This lid closes the gear arm of a robot's right wheel and carries the outer ends of its shafts. Datum: the arm's pivot, x along the arm, z outboard.

- The open arm ends at z 11. Its outline has radius 12.6 at the pivot and 17.2 at the axle, x 46.3. Pilot holes for 2.2 screws at (44.3, -19.5), (28, 17.5) and (8, 15).
- Two 2 mm gear pins end at z 14: at x 12.5, where the gear's top is at z 8.6, and at x 27.5, with its top at z 12.7.
- The axle gear's rim reaches z 12.8, its hub z 10.7.
- An axle bush, 8 x 3 with a 1 mm flange inward and flats 8.6 apart, must not turn.
- The arm swings 25.5° in a 6.2 bore in a wall from z 15.8 to 17.4.
- The bush carries up to 25 N driving, from wheel and gear together, and 265 N under a foot.
- Hair and grit; 50,000 a year.

Gear spacing depends on this lid, so I want a stiff, tough plastic that moulds accurately: PC-ABS. The shell is 4 mm deep, with a 1.8 mm roof, and leaves 0.4 mm over the axle gear.

Each pin enters a blind bore of 2.05 mm. The boss at x 12.5 reaches down to z 8.9 and the one at x 27.5 to z 13.0, so each also holds its gear down with 0.3 mm of play. The bush is pressed into a boss 11.4 mm across, with two lugs against its flats. The bore's lead-in takes 0.3 mm of its length, so under a foot it bears on the plastic with 265 / (8 x 2.7) = 12 MPa.

That load must then cross to the arm. The three screws and the two pins alone can't carry it. The screws stand loose in 2.4 mm holes, so the pins take it first, and by leverage about the first pin the second would get 265 x 33.8 / 15 = 597 N. That pin sits only about 1 mm deep, 0.3 mm of it in the bore's lead-in, which would make 597 / (2 x 0.7) = some 430 MPa, and PC-ABS yields at about 55. The bore would crush and the lid slip.

So a 3 x 12 steel dowel near the axle, at (54, -17.5), takes it across. It stands 3 mm deep in the lid, in a boss 8 mm across on the outside of the rim, whose hole is 3.05 mm wide and 3.3 mm long along x. It takes 265 x 33.8 / 41.5 = 216 N. Its chamfer takes 0.5 mm of each end, so that makes 216 / (3 x 2.5) = 29 MPa in the lid. The load presses it toward the gears, where at least 1.9 mm of plastic backs it.

I ask the arm's designer for a boss to match, also 8 mm across, on the outside of the arm's rim from z 11 to z 0. The dowel is pressed into it, in a bore of 2.98 mm, 9 mm deep and without a lead-in. There the load also tips it, which makes 216 / (3 x 8.5) x (1 + 6 x 5.5 / 8.5) = 41 MPa at the mouth of its bore, and pulls the boss's 2.5 mm walls with 41 x 3 / (2 x 2.5) = 25 MPa. The joint still needs a test.

A 6 mm trunnion, 2.2 mm long, turns in the wall's bore, with a shoulder 0.3 mm short of the wall. It is cored out against sink. The closed rim keeps hair out.

CAD program (FreeCAD, mm):

```python
"""Right arm lid."""

import math
import FreeCAD as App
import Part
from FreeCAD import Vector

DRAFT = 1
THIN = 1.8
RIB = 1.6
TIGHT = 0.04
SMALL_CLEAR = 2.4
SMALL_BOSS = 4.6
LEAD_IN = 0.3
PIN_D = 2
PIN_L = 14
WHEEL_STAGES = [(0.5, 10, 40), (0.5, 12, 48), (0.8, 11, 36)]
WHEEL_SHAFTS = [sum(m * (a + b) / 2 for m, a, b in WHEEL_STAGES[:k]) for k in range(4)]
ARM_L = WHEEL_SHAFTS[3]
ARM_X, ARM_W, ARM_SPLIT, ARM_R, ARM_END_R = 101.5, 15, 11, 12.6, 17.2
ARM_SCREWS = [(ARM_L - 2, -19.5), (28, 17.5), (8, 15)]
DOWEL_AT, DOWEL_D, DOWEL_BOSS, DOWEL_DEPTH = (54, -17.5), 3, 8, 3  # takes a foot's load to the arm; the last is its depth in the lid
TRUNNION_D = 6
GEAR_3_Z = 9
BUSH_D = 8
BUSH_L = 3
BUSH_FLATS = 8.6
BAY_X = (81.6, 103.8, 117.3)


def lean(height, angle=DRAFT):
    return height * math.tan(math.radians(angle))


def disc(d, place, start, end, angle=0):
    """A disc from start to end, narrowing by the draft angle as it goes."""
    height, base = abs(end - start), Vector(place[0], place[1], start)
    way = Vector(0, 0, math.copysign(1, end - start))
    if angle:
        return Part.makeCone(d / 2, d / 2 - lean(height, angle), height, base, way)
    return Part.makeCylinder(d / 2, height, base, way)


def bar(a, b, width, start, end):
    """A bar with round ends from a to b."""
    a, b = Vector(a[0], a[1], start), Vector(b[0], b[1], start)
    along = (b - a).normalize() * (width / 2)
    side = Vector(-along.y, along.x, 0)
    wire = Part.Wire([
        Part.LineSegment(a + side, b + side).toShape(),
        Part.Arc(b + side, b + along, b - side).toShape(),
        Part.LineSegment(b - side, a - side).toShape(),
        Part.Arc(a - side, a - along, a + side).toShape(),
    ])
    return Part.Face(wire).extrude(Vector(0, 0, end - start))


def bores(d, place, start, end):
    """A hole with a lead-in at its start."""
    lead_in = start + math.copysign(LEAD_IN + 0.1, end - start)
    return [disc(d, place, start, end), disc(d + 2 * LEAD_IN, place, start, lead_in, 45)]


def pegs(d, place, start, end):
    """A peg with a lead-in at its end."""
    shoulder = end - math.copysign(LEAD_IN, end - start)
    return [disc(d, place, start, shoulder), disc(d, place, shoulder, end, 45)]


def arm_outline(z, inset=0):
    """Round at the pivot, straight to the first gear's pin, then widening to the axle."""
    small, large, first = ARM_R - inset, ARM_END_R - inset, WHEEL_SHAFTS[1]
    spread = math.asin((large - small) / (ARM_L - first))
    waist = first - small * math.tan(spread / 2)
    end_x, end_y = ARM_L - large * math.sin(spread), large * math.cos(spread)
    top = [Vector(0, small, z), Vector(waist, small, z), Vector(end_x, end_y, z)]
    bottom = [Vector(p.x, -p.y, z) for p in top]
    return Part.Wire([
        Part.LineSegment(top[0], top[1]).toShape(),
        Part.LineSegment(top[1], top[2]).toShape(),
        Part.Arc(top[2], Vector(ARM_L + large, 0, z), bottom[2]).toShape(),
        Part.LineSegment(bottom[2], bottom[1]).toShape(),
        Part.LineSegment(bottom[1], bottom[0]).toShape(),
        Part.Arc(bottom[0], Vector(-small, 0, z), top[0]).toShape(),
    ])


def arm_ears():
    inward = lambda x, y: (x, y - math.copysign(4.5, y))
    return [bar(place, inward(*place), SMALL_BOSS, ARM_SPLIT, ARM_SPLIT + RIB) for place in ARM_SCREWS]


def dowel_slot():
    """Long along x, where the gear pins alone place the lid."""
    x, y = DOWEL_AT
    return bar((x - 0.125, y), (x + 0.125, y), DOWEL_D + 0.05, ARM_SPLIT, ARM_SPLIT + DOWEL_DEPTH + 0.2)


def bush_lugs():
    """They lie against the flats of a bush's flange."""
    near, far = BUSH_FLATS / 2 + 0.1, BUSH_FLATS / 2 + 1.15
    return [Part.makeBox(3, far - near, 0.8, Vector(ARM_L - 1.5, y, ARM_W - BUSH_L - 0.9)) for y in (-far, near)]


pivot, first, second, axle = [(x, 0) for x in WHEEL_SHAFTS]
inside, shoulder = ARM_W - THIN, BAY_X[2] - ARM_X - 0.3

lid = Part.makeLoft([arm_outline(ARM_SPLIT), arm_outline(ARM_W, lean(ARM_W - ARM_SPLIT))], True, True)
lid = lid.multiFuse(arm_ears() + [disc(DOWEL_BOSS, DOWEL_AT, ARM_SPLIT, ARM_W, DRAFT)]).removeSplitter()
lid = lid.cut(Part.Face(arm_outline(ARM_SPLIT, RIB)).extrude(Vector(0, 0, inside - ARM_SPLIT)))

pads = [
    disc(4.6, first, inside, GEAR_3_Z - 0.1, DRAFT),
    disc(4.6, second, inside, inside - 0.2),
    disc(BUSH_D + 3.4, axle, inside, ARM_W - BUSH_L - 0.1),
    disc(TRUNNION_D + 3, pivot, ARM_W, shoulder),
]
pads += bush_lugs()
pads += pegs(TRUNNION_D, pivot, shoulder, shoulder + 2.2)
lid = lid.multiFuse(pads).removeSplitter()

pockets = [disc(TRUNNION_D - 3, pivot, inside, shoulder + 0.5)]
pockets += bores(PIN_D + 0.05, first, GEAR_3_Z - 0.1, PIN_L + 0.05)
pockets += bores(PIN_D + 0.05, second, inside - 0.2, PIN_L + 0.05)
pockets += bores(BUSH_D - TIGHT, axle, ARM_W - BUSH_L - 0.1, ARM_W)
pockets += [disc(SMALL_CLEAR, place, ARM_SPLIT, ARM_SPLIT + RIB) for place in ARM_SCREWS]
pockets.append(dowel_slot())
for pocket in pockets:
    lid = lid.cut(pocket)

result = lid.removeSplitter()
Part.show(result)
```
